- Sets the thickness of a cast gel between two glass plates and closes its side edge. One stands at each side, glued to the back plate along its whole length, so that no buffer passes behind it.
- The back plate is 101 wide, 83 high and 3 thick; the front plate is 101 x 73 x 1. Their lower edges are level.
- The gel is 1.0 thick. A comb needs at least 80 clear between the two spacers.
- A soft seal presses on the front plate with up to 0.4 N/mm, along a band from 1.5 to 6.5 in from the side edge. Above the front plate it presses on the spacer itself.
- It meets gel chemicals, buffer up to 50 °C and detergent.
- Needed: 20,000 a year.

The spacer is a strip of 1 mm float glass, cut to 9 x 83 mm. Sheet glass brings the gel's thickness with it, does not creep under the seal, and takes the same washing as the plates.

Width is the real choice. The seal's band ends 6.5 mm from the edge, so a 9 mm strip, less a seam of up to 0.2 mm at its inner edge, backs all of it with at least 2.3 mm to spare, and the thin front plate is not bent there. Two strips leave 101 − 18 = 83 mm for the gel, above the 80 mm that the comb needs.

The strip runs the back plate's full 83 mm. Its lower end is level with both plates, and the upper 10 mm gives the seal a surface above the front plate.

Plain cut glass has sharp edges, which can slice a glove or a finger when the plates are washed. So the edges of the face toward the front plate, and the short edges at the four corners, are seamed by 0.15 mm, give or take 0.05. The edges of the glued face stay as cut, because the back plate covers them.

The part in OpenSCAD (millimetres):

```openscad
// Spacer.

$fn = 96;

TALL_H = 83;
GEL_T = 1;
SPACER_W = 9;
width = SPACER_W;
height = TALL_H;
thickness = GEL_T;
seam = 0.15;  // dulls the cut edges that lie bare

module glass() {
    // The seamed face, at z = 0, lies toward the front plate; the other is glued.
    hull() {
        translate([seam - width / 2, 0, seam])
            cube([width - 2 * seam, height, thickness - seam]);
        translate([-width / 2, seam, seam])
            cube([width, height - 2 * seam, thickness - seam]);
        translate([seam - width / 2, seam, 0])
            cube([width - 2 * seam, height - 2 * seam, thickness]);
    }
}

glass();
```
